Please design the front roller of a two-wheel-drive toy car for cats. It turns on a fixed steel pin, 1.2 mm in diameter, 6.5 mm above the floor. The fork around it leaves 5.8 mm between its cheeks and a radius of 7.1 mm about the pin.

The fork can't swivel. The car steers with its rear wheels, so in every turn this roller is dragged sideways over hard floor or rug, and whatever resists there costs the motors torque. It normally carries about 0.24 N, but 27 N when a cat stands on the car.

Expect dust and hair, and no lubrication after assembly. The yearly number is 200,000.

Sliding sideways matters more here than grip, so the roller is hard and slippery: acetal, which also runs on the steel pin without a bush. A rubber tread would hold the nose back in each turn.

The pin's height sets the diameter at 13 mm. The tread is a full round of 1.7 mm radius, so it has no edge to catch in a rug or a floor joint when it is dragged.

Towards the pin the sides swell into low domes, 5.2 mm over all. They keep the roller upright between the cheeks with 0.3 mm on each side, and touch them only near the centre, where friction has little leverage. They also lengthen the bearing: 27 N over 1.2 x 5.2 mm is 4.3 MPa, which acetal stands.

The bore is 1.4 mm, loose enough to turn with some dust in it. The shape is the same on both sides, so the mould parts in the middle and the roller can't go in wrong.

The model, in FreeCAD:

```python
"""Caster roller. Z runs along the pin, and the origin lies in the roller's middle, 6.5 mm above the floor."""

import math

import FreeCAD as App
import Part
from FreeCAD import Vector

FIT = 0.1  # play round the pin, on each side
ROLLER_R = 6.5
TREAD_R = 1.7
BOSS_R = 4.1
ROLLER_W = 5.2
ROLLER_PIN_D = 1.2

# the circle that the roller's side follows, from the axis out to the boss radius
side_mid = Vector(2.4, 0, ROLLER_W / 2 - 0.3)
side = Part.Circle(Vector(0, 0, ROLLER_W / 2), side_mid, Vector(BOSS_R, 0, 1.45))
side_c = side.Center
side_r = side.Radius

# where the side meets the pin hole
hole_r = ROLLER_PIN_D / 2 + FIT
hole_top = Vector(hole_r, 0, side_c.z + math.sqrt(side_r**2 - (hole_r - side_c.x) ** 2))

# where the side meets the round tread
tread_c = Vector(ROLLER_R - TREAD_R, 0, 0)
gap = side_c - tread_c
dist = gap.Length
along = (TREAD_R**2 - side_r**2 + dist**2) / (2 * dist)
across = math.sqrt(TREAD_R**2 - along**2)
tread_top = Vector(
    tread_c.x + (along * gap.x + across * gap.z) / dist,
    0,
    (along * gap.z - across * gap.x) / dist,
)


def below(p):
    """The same point on the roller's lower half."""
    return Vector(p.x, p.y, -p.z)


profile = Part.Wire([
    Part.LineSegment(below(hole_top), hole_top).toShape(),
    Part.Arc(hole_top, side_mid, tread_top).toShape(),
    Part.Arc(tread_top, Vector(ROLLER_R, 0, 0), below(tread_top)).toShape(),
    Part.Arc(below(tread_top), below(side_mid), below(hole_top)).toShape(),
])
roller = Part.Face(profile).revolve(Vector(0, 0, 0), Vector(0, 0, 1), 360)

result = roller
Part.show(result)
```
